Two of these carry the main belt of a linear axis, one driven and one idling, so 400 a year. The belt is HTD 3M, 15 mm wide, and must advance 60 mm a turn at up to 2,000 rpm.

The pulley sits on a steel shaft with a ground seat of 11.04 mm; the shaft is 10.01 mm on the side it comes from. Separate flanges, 23 mm across, stand against both end faces, 17 mm apart, so the pulley needs none of its own. The driven one passes 3.8 N m at peak in both directions and must not creep on its shaft. Dry hall, no oil.

60 mm a turn at 3 mm pitch means 20 teeth. The pulley is 17 mm long to fill the space between the flanges, which gives the belt 1 mm of room each side.

Twenty teeth leave little metal: 2.4 mm between the grooves and an 11 mm bore. A keyway or set screw would cut into that, so the bore is plain, reamed 11 H7, and pressed onto the 11.04 mm seat. The grip is even all round and has no play when the drive reverses. Its hold at 3.8 N m is to be proved by a torque test.

A plain toothed cylinder needs no tooth cutting here: it is sawn from 6061 toothed bar, faced and reamed. Both ends of the bore have a 0.3 mm lead-in, so it can be pressed on either way round.

CAD program (build123d, mm):

```python
"""Small pulley. Pressed onto its shaft's ground seat, up to the flange at the seat's far end."""

from math import pi
from build123d import *

LEAD_IN = 0.3
BELT_PITCH = 3
BELT_LAND = 0.38
GROOVE_H, GROOVE_W, TOOTH_TIP_R = 1.25, 1.85, 0.24
SMALL_TEETH = 20
PULLEY_W = 17
PULLEY_BORE = 11
DOWN = (180, 0, 0)


def toothed_section(teeth):
    tip_r = teeth * BELT_PITCH / (2 * pi) - BELT_LAND
    with BuildSketch() as section:
        Circle(tip_r)
        with PolarLocations(tip_r, teeth):
            SlotOverall(2 * GROOVE_H, GROOVE_W, mode=Mode.SUBTRACT)
        fillet([v for v in section.vertices() if Vector(v).length > tip_r - 0.01], TOOTH_TIP_R)
    return section.sketch


def make_pulley(teeth, bore, *hubs):
    """The teeth stand on z = 0, and the hub's steps, each as diameter and length, on them."""
    with BuildPart() as pulley:
        extrude(toothed_section(teeth), PULLEY_W)
        with Locations((0, 0, PULLEY_W)):
            for d, length in hubs:
                Cylinder(d / 2, length, align=(Align.CENTER, Align.CENTER, Align.MIN))
        with Locations((0, 0, PULLEY_W + max((length for _, length in hubs), default=0)), Location((0, 0, 0), DOWN)):
            CounterSinkHole(bore / 2, bore / 2 + LEAD_IN, counter_sink_angle=90)
    return pulley.part


result = make_pulley(SMALL_TEETH, PULLEY_BORE)
```
